Two M12 x 1 proximity switches, 48 mm long, ride on a palletizer's slide and watch for steel targets on the arm's tube, one for each end of the travel. Taking the slide's top face and a pair of M6 screws as datum, 16 mm apart along the slide and coming up from below, the targets' faces stand 51.5 mm to the side, at heights of 70 and 105 mm, and the switches work at a gap of 2.5 mm. Along the slide there is only 38 mm of room, centred on the screws, between a drive stand and a gearbox. On the targets' side a toothed rack, fixed to the arm, runs past at heights of 12 to 36 mm, with its tooth tips 25.5 mm from the screws. The air is dusty.

An L-shaped bracket does it: a foot on the slide and an upright that holds both switches, one above the other, because 38 mm of room leaves no space for them side by side. It is 32 mm wide, which keeps 3 mm free at each side.

I cut it from 4 mm S235, bend it once and zinc plate it. The upright is 120 mm high, with M12 x 1 threads at 70 and 105 mm. Threads in the plate let each switch be screwed to its 2.5 mm gap and locked with one nut. The upright's outer face stands 22 mm from the screws, 3.5 mm clear of the rack's teeth, so a switch reaches 27 mm out of it toward its target and still has thread behind for the nut.

The foot is 34 mm long and turns away from the targets. Its two M6 threads take the screws from below, so no tool has to get in between the drives.

The part in build123d (millimetres):

```python
"""Switch bracket.

It stands on the slide's top face, z = 0. The upright's outer face is y = 0, with the targets toward -y;
the screws lie at y = 22, either side of x = 0. HOOD_Z (the slide's top face) and the REACH_SWITCH values
are places in the whole machine, and are subtracted from each other below.
"""

from build123d import *

CUT = Mode.SUBTRACT
FORE = (1, 0, 0)
LEFT = (0, 1, 0)


def row(pitch, count):
    return [(k - (count - 1) / 2) * pitch for k in range(count)]


HOOD_Z = 1275
MAST_T = 4
REACH_SWITCH_X, REACH_SWITCH_Y, REACH_SWITCH_ZS = -132, -56, (1345, 1380)
SWITCH_BRACKET_W, SWITCH_BRACKET_H, SWITCH_BRACKET_FOOT = 32, 120, 34
SWITCH_BRACKET_SCREWS = [(REACH_SWITCH_X + x, REACH_SWITCH_Y + 22) for x in row(16, 2)]


def disc(d, z0, z1, at=((0, 0),), mode=Mode.ADD):
    with Locations(*[(x, y, (z0 + z1) / 2) for x, y in at]):
        Cylinder(d / 2, abs(z1 - z0), mode=mode)


def facing(at, way, x=None):
    """A place whose z points that way."""
    return Plane(at, x or (LEFT if abs(way[0]) > 0.9 else FORE), way).location


def peg(d, at, way, length, mode=Mode.ADD):
    with Locations(facing(at, way)):
        Cylinder(d / 2, length, align=(Align.CENTER, Align.CENTER, Align.MIN), mode=mode)


def folded(plane, line, t, r):
    """The section of a sheet of thickness t, bent with inside radius r along its middle line."""
    with BuildSketch(plane, mode=Mode.PRIVATE) as section:
        with BuildLine():
            FilletPolyline(*line, radius=r + t / 2)
        trace(line_width=t)
    return section.sketch


SWITCH_BRACKET_FEET = [(x - REACH_SWITCH_X, y - REACH_SWITCH_Y) for x, y in SWITCH_BRACKET_SCREWS]
SWITCH_BRACKET_MOUTHS = [(0, 0, z - HOOD_Z) for z in REACH_SWITCH_ZS]

half = MAST_T / 2
with BuildPart() as bracket:
    extrude(folded(Plane.YZ, [(SWITCH_BRACKET_FOOT, half), (half, half), (half, SWITCH_BRACKET_H)], MAST_T, MAST_T), SWITCH_BRACKET_W / 2, both=True)
    disc(6, 0, MAST_T, SWITCH_BRACKET_FEET, CUT)
    for at in SWITCH_BRACKET_MOUTHS:
        peg(12, at, LEFT, MAST_T, CUT)  # M12 x 1

result = bracket.part
```
